What's needed is the coupling between a small servo's shaft and the plastic cheek that it turns against in a robot's wrist. Heights are from the servo's face.

The shaft has a 25-tooth spline, 4.0 mm over the teeth and 3.6 mm at the root, from 1.5 to 3.8 mm, with an M2 thread in its end. Below it is a 6 mm collar. The coupling turns in a 17 mm opening. The cheek's face is at 6.5 mm. It has a 6.8 mm centre hole, four 2.3 mm holes on an 8 mm square, and two 2.5 mm dowels on a line through the centre, 5.8 mm either side, that reach 3.8 mm below its face.

Stall torque is 0.87 N m, in both directions, with no play allowed at the spline. The M2 screw has a 4 mm head, 1.6 mm high, and must be able to draw the coupling on. 3,000 a year.

The spline settles the material. At stall, 0.87 N m on a 1.9 mm mean radius is 458 N, carried by about 11.5 mm² of tooth flank: 40 MPa. ABS would yield there; aluminium 6061-T6 is far from it. The piece is round, so it is turned from bar, then drilled, tapped, reamed and broached.

It is 16 mm across, 0.5 mm clear of the opening all round, and fills the height from 1.5 to 6.5 mm. The socket is 0.01 mm tighter than the shaft on the diameter. That removes play, and is little enough for an M2 screw to seat.

The screw bears on a 1 mm web, with its head sunk in a 4.4 mm well. A 6.6 mm pilot, 0.4 mm high, centres the cheek. Four M2 threads clamp, and two holes reamed to 2.51 mm take the torque from the dowels, which slide in without loading the servo's shaft.

CAD program (build123d, mm):

```python
"""Small horn."""

from collections import namedtuple
from math import cos, radians, sin, tan
from build123d import *

FINE = 0.6  # default draft in degrees, for mouldings; this turned piece has none
Horn = namedtuple("Horn", "d square thread clear pilot well spline root collar floor dowel dowel_l dowel_r grip")
SMALL_HORN = Horn(16, 8, 2, 2.3, 6.6, 4.4, 4, 3.6, 6, 2.2, 2.5, 8, 5.8, 0.005)
DOWEL_PLAY = 0.01
SPLINE_TEETH = 25
COLLAR_Z = 1.5
BROACH_Z, SOCKET_Z, WEB_Z = 3.9, 4.2, 5.2
HORN_Z, HORN_PILOT = 6.5, 0.4
EDGE = 0.3  # lead-in on turned edges


def lean(height, draft=FINE):
    return abs(height) * tan(radians(draft))


def polar(r, angle, centre=(0, 0)):
    return centre[0] + r * cos(radians(angle)), centre[1] + r * sin(radians(angle))


def square(pitch):
    return [(x * pitch / 2, y * pitch / 2) for x in (1, -1) for y in (1, -1)]


def drafted(outline, z0, z1, draft=0):
    """The outline drawn from z0 to z1, up or down; it narrows on its way by the draft."""
    with BuildPart() as solid:
        face = outline.face()
        extrude(face if face.normal_at().Z > 0 else -face, abs(z1 - z0), dir=(0, 0, 1), taper=draft)
        if z1 < z0:
            mirror(about=Plane.XY, mode=Mode.REPLACE)
    return Pos(0, 0, z0) * solid.part


def pin(d, z0, z1, at=(0, 0), grow=0):
    """A round boss or hole that is d across at z0 and widens toward z1 by the draft."""
    plane, h = Plane((*at, z0), x_dir=(1, 0, 0), z_dir=(0, 0, 1 if z1 > z0 else -1)), abs(z1 - z0)
    return Solid.make_cone(d / 2, d / 2 + lean(h, grow), h, plane) if grow else Solid.make_cylinder(d / 2, h, plane)


def dowels(horn):
    return [(s * horn.dowel_r, 0) for s in (1, -1)]


def spline_corners(horn, play=0):
    return [polar((horn.root if k % 2 else horn.spline) / 2 + play, k * 180 / SPLINE_TEETH) for k in range(2 * SPLINE_TEETH)]


def spline_outline(horn, play=0):
    with BuildSketch() as outline:
        Polygon(*spline_corners(horn, play), align=None)
    return outline.sketch


def horn_profile(horn):
    """The outside, from the splined end to the pilot's end, as (r, z)."""
    r, p, top = horn.d / 2, horn.pilot / 2, HORN_Z + HORN_PILOT
    return [(r - EDGE, COLLAR_Z), (r, COLLAR_Z + EDGE), (r, HORN_Z - EDGE), (r - EDGE, HORN_Z), (p, HORN_Z), (p, top - 0.2), (p - 0.2, top)]


profile = horn_profile(SMALL_HORN)
horn = SMALL_HORN
pitch = SMALL_HORN.square
key_d = SMALL_HORN.dowel + DOWEL_PLAY
keys = dowels(SMALL_HORN)

top = profile[-1][1]
with BuildPart() as body:
    with BuildSketch(Plane.XZ):
        Polygon((0, COLLAR_Z), *profile, (0, top), align=None)
    revolve(axis=Axis.Z)
    with Locations((0, 0, top)):
        CounterBoreHole(horn.clear / 2, horn.well / 2, top - WEB_Z)
        with Locations(*square(pitch)):
            Hole(horn.thread / 2)
        with Locations(*keys):
            Hole(key_d / 2)
    add([pin(horn.root, COLLAR_Z, SOCKET_Z), drafted(spline_outline(horn, -horn.grip), COLLAR_Z, BROACH_Z)], mode=Mode.SUBTRACT)

result = body.part
```
